A bevel gear in a robot's wrist turns on a short cross shaft. This housing holds its two bearings and goes into the aluminium fork from outside, with the gear. Datum: the bevels' apex, y outward along the shaft.

- Bearings 30 × 42 × 7, their outer faces at y = 44 and y = 99. A spur gear follows at y = 99.
- Fork: 70 mm bore, outer face at y = 68, four M4 threads on 78.5 mm at 45°.
- A shim of about 0.46 mm on that face sets the bevels' backlash.
- The wrist's cover leaves 89 mm across up to y = 78, screw heads included.
- Each bearing carries some 400 N at peak; the bevel pushes outward with 70 N.
- 1,000 a year.

Two bearing seats that must line up, on one axis: that is lathe work. The cartridge is turned from C45 and both 42 mm seats are ground. Steel keeps the bearings' fit when the wrist warms up, which aluminium would loosen.

Between the seats the bore narrows to 39 mm. The shoulders stop each outer ring, and the inner one takes the bevel's outward push.

Outside, a 69.94 mm spigot fills the fork's bore from y = 44 to the flange. The flange's underside lies at 68.46 mm, so the nominal shim just fits; a thicker or thinner one moves the whole gear along its axis.

The flange is 86 mm across, 1.5 mm inside the cover's room, and ends at y = 73. With 4 mm screw heads it stays below 78. Past it, a 54 mm neck leaves 6 mm of wall round the outer bearing.

CAD program (CadQuery, mm):

```python
"""B cartridge. z = 0 is the bevels' apex, and z runs outward along the shaft: it is the brief's y."""

import cadquery as cq

CLEAR = {4: 4.5}
BEARINGS = {"6806": (30, 42, 7)}
SLIP = 0.03
LEAD_IN = 0.5
HOUSED = {name: outside + 0.005 for name, (_, outside, _) in BEARINGS.items()}  # bearing seats in steel, ground to H6
WAVE_40_DEPTH = 30
FORK_Y = 68  # half the fork's width
B_SEATS = (44, FORK_Y + WAVE_40_DEPTH + 1)
SLEEVE_FLANGE_T = 5
SHIM_T = 0.46  # the middle size: the fitter picks the shim under each cartridge that gives its bevel pair their backlash

start, end = B_SEATS
flange_rear, flange_front = FORK_Y + SHIM_T, FORK_Y + SLEEVE_FLANGE_T
spigot_r, flange_r, nose_r = 70 / 2 - SLIP, 86 / 2, 54 / 2
seat_r, bore_r = HOUSED["6806"] / 2, 39 / 2
seat_depth = BEARINGS["6806"][2]

# (radius, z) up the outside and back down the inside, with a lead-in on every edge that stands out
outside = [
    (spigot_r - LEAD_IN, start),
    (spigot_r, start + LEAD_IN),
    (spigot_r, flange_rear),
    (flange_r - LEAD_IN, flange_rear),
    (flange_r, flange_rear + LEAD_IN),
    (flange_r, flange_front - LEAD_IN),
    (flange_r - LEAD_IN, flange_front),
    (nose_r, flange_front),
    (nose_r, end - LEAD_IN),
    (nose_r - LEAD_IN, end),
]
inside = [
    (seat_r + LEAD_IN, end),
    (seat_r, end - LEAD_IN),
    (seat_r, end - seat_depth),
    (bore_r + LEAD_IN, end - seat_depth),
    (bore_r, end - seat_depth - LEAD_IN),
    (bore_r, start + seat_depth + LEAD_IN),
    (bore_r + LEAD_IN, start + seat_depth),
    (seat_r, start + seat_depth),
    (seat_r, start + LEAD_IN),
    (seat_r + LEAD_IN, start),
]
cartridge = cq.Workplane("XZ").polyline(outside + inside).close().revolve(360, (0, 0), (0, 1))

# flange holes
flange_holes = (
    cq.Workplane("XY", origin=(0, 0, flange_front))
    .polarArray(78.5 / 2, 45, 360, 4)
    .circle(CLEAR[4] / 2)
    .extrude(-SLEEVE_FLANGE_T)
)

result = cartridge.cut(flange_holes)
```
